Four of these hold a mesh lid on the dirt tray of a pool robot and are opened with a finger at every emptying. Take the lid's upper outer edge as datum, with distances outward and up. The clip plugs from above into a pocket of the tray that reaches from 2.8 to 18 mm outward, is 35 mm wide and 22 mm deep from the tray's rim, which is level with the datum, and narrows by 0.75 degrees a side. The pocket's outer wall has a window 12 mm wide whose upper edge lies at −4 mm. A duct passes 31 mm above the datum. Turned over with 1 kg of wet dirt, the lid pulls each clip with 3 N. Opening should take about 5 N, and the lid should snap in when pressed down. Wet, sunlit, 80,000 a year.

The clip has to bend thousands of times and stay put in its pocket, so I make it a U: one leg anchors, the other springs. Acetal keeps its spring when wet and slides well on the lid; for the sun it must be a UV-stabilised grade.

The outer leg carries a barb 11 mm wide that clicks into the window with 0.25 mm of room. The inner leg is 24 mm wide and 2 mm thick, and its hook reaches 1.8 mm over the lid, 0.02 mm above it. Above the hook a sloping wedge lets the lid push the leg aside as it goes down.

The leg runs on to 29 mm above the lid as a finger tab. Pushed there, 48.5 mm above its root, it frees the lid at about 5 N. With a modulus of 2600 MPa the leg, which its draft thins to 1.8 mm at the edges, gives 0.22 mm at the hook for each newton; the U's floor and outer leg, both 2.5 mm thick, let its root turn and add 0.14 mm, and the hook has 1.8 mm to go. A leg of 1.6 mm on a floor and outer leg of 2 mm would free the lid at only about 2.3 N, less than half of the 5 N asked for. In sharp corners acetal cracks when it is bent again and again, so the root has a radius of 0.8 mm on both sides. It bends at 20 MPa at most, as the lid snaps in, and the radii raise that by about a quarter, to 25 MPa, which acetal stands through thousands of bends. Parted in its plane of symmetry, the U with its barb and hook needs no slides.

The part in FreeCAD (millimetres):

```python
"""Lid clip. y runs outward and z up; the datum, the lid's upper outer edge, lies at y = 132, z = 109."""

import math
import FreeCAD as App
import Part
from FreeCAD import Vector

SNAP_ROOM = 0.25
BAY_HALF = (60, 134.8)
TRAY_TOP = 109
HOLDER_HALF = 19.5
HOLDER_Y = 152
HOLDER_Z = 85
HOLDER_WINDOW = TRAY_TOP - 4
CLIP_HALF, CLIP_Y, CLIP_TOP, CLIP_T = 12, 138, 138, 2
BASE_T, ROOT_R = 2.5, 0.8  # thickness of the U's floor and outer leg, and the radius at the inner leg's root
LID_END = (57.5, 132)
X = Vector(1, 0, 0)


def drafted(corners, x0, x1, draft=0.5):
    """The outline through corners (y, z) or (y, z, radius), counter-clockwise, at x0, narrowing by the draft on its way to x1.

    Sharp inner corners open into cones, so that every wall keeps the draft.
    """
    levels = ((x0, 0), (x1, abs(x1 - x0) * math.tan(math.radians(draft))))
    points = [Vector(0, c[0], c[1]) for c in corners]
    faces, rims, ends, bends = [], ([], []), [], []
    for k, here in enumerate(points):
        radius = corners[k][2] if len(corners[k]) > 2 else 0
        before = (here - points[k - 1]).normalize()
        after = (points[(k + 1) % len(points)] - here).normalize()
        axis = before.cross(after)
        normals = (X.cross(before), X.cross(after))  # into the outline
        inward = (normals[0] + normals[1]) * (1 / (1 + before.dot(after)))
        arcs = ([], [])
        if radius or axis.x < 0:
            bend = radius if axis.x > 0 else -radius
            centre = here + inward * bend
            bisector = (normals[0] + normals[1]).normalize()
            pairs = [[centre + X * x + n * (inset - bend) for n in normals] for x, inset in levels]
            rail = Part.LineSegment(pairs[0][0], pairs[1][0]).toShape()
            faces += rail.revolve(centre, axis, math.degrees(before.getAngle(after))).Faces
            for arc, (start, end), (x, inset) in zip(arcs, pairs, levels):
                if abs(inset - bend) > 1e-6:
                    middle = centre + X * x + bisector * (inset - bend)
                    arc.append(Part.Arc(start, middle, end).toShape())
        else:
            pairs = [[here + X * x + inward * inset] * 2 for x, inset in levels]
        ends.append(pairs)
        bends.append(arcs)
    for k, pairs in enumerate(ends):
        a0, a1 = ends[k - 1][0][1], ends[k - 1][1][1]
        b0, b1 = pairs[0][0], pairs[1][0]
        faces.append(Part.Face(Part.makePolygon([a0, b0, b1, a1, a0])))
        rims[0].extend([Part.LineSegment(a0, b0).toShape()] + bends[k][0])
        rims[1].extend([Part.LineSegment(a1, b1).toShape()] + bends[k][1])
    faces += [Part.Face(Part.Wire(rim)) for rim in rims]
    shell = Part.makeShell(faces)
    shell.sewShape()
    return Part.makeSolid(shell)


def make_lid_clip():
    """A U that plugs into the holder, the tray's pocket: the outer leg has the barb, the inner one hooks over the lid and holds it down."""
    foot, toe, leg, hook = HOLDER_Z + 2, BAY_HALF[1] + 0.4, HOLDER_Y - 2.4, TRAY_TOP + 0.02
    back, catch, floor = CLIP_Y + CLIP_T, HOLDER_WINDOW - SNAP_ROOM, foot + BASE_T
    base = [(toe, foot), (leg, foot), (leg + 0.25, TRAY_TOP), (leg + 0.3 - BASE_T, TRAY_TOP), (leg - BASE_T, floor, 1), (toe, floor)]
    # The blade's foot spreads level with the floor, so that its root is rounded on both sides
    blade = [(CLIP_Y - 1.5, foot + 1), (back + 1.5, foot + 1), (back + 1.5, floor), (back, floor, ROOT_R), (back, CLIP_TOP - 2.5), (back + 0.8, CLIP_TOP - 1.8), (back + 0.8, CLIP_TOP, 0.6),
             (CLIP_Y, CLIP_TOP, 0.6), (CLIP_Y - 0.6, CLIP_TOP - 9), (LID_END[1] - 1.8, hook + 1.8), (LID_END[1] - 1.8, hook + 0.3), (LID_END[1] - 0.3, hook), (CLIP_Y, hook),
             (CLIP_Y, floor, ROOT_R), (CLIP_Y - 1.5, floor)]
    barb = [(leg - 0.5, TRAY_TOP - 9), (leg + 1.1, TRAY_TOP - 5.2), (leg + 1.1, catch), (leg - 0.5, catch)]
    pocket = [(LID_END[1] + 0.4, hook + 1.7, 0.5), (CLIP_Y, hook + 1.7, 0.5), (CLIP_Y, hook + 11, 0.5), (CLIP_Y - 1.8, hook + 11, 0.5)]
    half = drafted(base, 0, HOLDER_HALF - 2.5).fuse([drafted(blade, 0, CLIP_HALF), drafted(barb, 0, 5.5)])
    half = half.cut(drafted(pocket, CLIP_HALF, 0.8)).removeSplitter()
    return half.fuse(half.mirror(Vector(0, 0, 0), X)).removeSplitter()


result = make_lid_clip()
Part.show(result)
```
